Stretch film slips on bare steel. Two driven rollers, 400 a year, need a surface that grips it.

Each roller's core is steel, 60 mm in diameter, and runs from 4 to 548 mm above the roller's lower end. The film covers 6 to 506 mm. The faster roller turns at 375 rpm and must feed at least 80 m/min. Its torque is 4.7 N m, 12 N m at peak. Both rollers need the same diameter, since gears set their speeds, and their axes are 105 mm apart.

A fixed guard's edge lies 43.2 mm from the faster roller's axis. The slit left there may be 8 mm at most, for fingers. A small roller sits on a gate. With the gate shut, its surface lies 46.2 mm from the faster roller's axis and wants 5 mm of air. When the gate is swung by hand, the drives off, the small roller passes between the two driven ones, 43.0 mm from the faster one's axis and 39.6 mm from the slower one's, and must not touch them. Indoors, dry, some dust.

The surface has to grip film and resist its rubbing for years, so I use polyurethane (TPU). It comes as a sleeve that only needs cutting to length, 544 mm, the whole core. The film's lower edge then lies 2 mm inside the facing's end.

The diameter has a window. The finger slit asks for at least 70.4 mm. With the gate shut the small roller would allow 82 mm, but as the gate swings it would touch the slower roller at 2 × 39.6 = 79.2 mm, so the diameter must stay below that. At 75 mm the roller feeds 375 × π × 0.075 = 88 m/min. The slit is 5.7 mm, the small roller has 8.7 mm of air with the gate shut and passes the slower roller with 2.1 mm as it swings, and 30 mm stays open between the two driven rollers.

The bore is 60.1 mm, so the sleeve slides over the core with a thin film of glue. The bond hardly works: 12 N m at 30 mm radius is 400 N on about 100,000 mm². The wall comes out at 7.45 mm.

The model, in FreeCAD:

```python
"""Roller facing."""

import FreeCAD as App
import Part
from FreeCAD import Vector

ROLLER_L = 552
ROLLER_D = 75
CORE_D = 60
JOURNAL_COLLAR = 4

length = ROLLER_L - 2 * JOURNAL_COLLAR
base = Vector(0, 0, JOURNAL_COLLAR)

facing = Part.makeCylinder(ROLLER_D / 2, length, base)
bore = Part.makeCylinder((CORE_D + 0.1) / 2, length, base)

result = facing.cut(bore)
Part.show(result)
```
